A robot's clamp lifts 30 kg cardboard cartons by squeezing their sides. The fixed jaw has two metal panels side by side, and each needs a gripping face.

- Each panel is flat and 233 mm wide, with 6 mm radii at its lower corners.
- A bar crosses the panel's inner side from 268 mm above its lower edge, and stands out 10 mm.
- The carton's top is 220 mm above the panel's lower edge.
- The jaw presses with 880 N, shared by both panels, and carries half the carton's weight.
- The board must not be marked or crushed, and the face must not have hard fasteners.
- 120 a year, dry and dusty.

Each panel presses with 440 N and carries a quarter of the carton, 74 N. That needs a friction coefficient of 0.17. Natural rubber on dry board should give several times that, which leaves a margin for dust and for acceleration.

The lining covers the panel's full 233 mm width and is 265 mm high, ending 3 mm below the bar. The carton touches 220 mm of it, so the pressure is 440 / (233 x 220) = 0.009 N/mm², gentle on board.

It is 5 mm thick. At this pressure it hardly gives, so its face also locates the carton. It is glued on, so no screw head can mark the board. The shape is a plain rectangle with 6 mm corners to match the panel, cut from sheet, so no mould is needed.

The part in OpenSCAD (millimetres):

```openscad
// Near lining.

$fn = 96;

JAW_HALF = 235;
JAW_SPLIT = 2;
LINING_T = 5;
PANEL_Z = 757;
LINING_TOP = 1022;

half = (JAW_HALF - JAW_SPLIT) / 2;
z = PANEL_Z;

module rect(x0, x1, y0, y1, r = 0) {
    translate([x0, y0])
        offset(r = r)
            offset(delta = -r)
                square([x1 - x0, y1 - y0]);
}

linear_extrude(height = LINING_T)
    rect(-half, half, 0, LINING_TOP - z, 6);
```
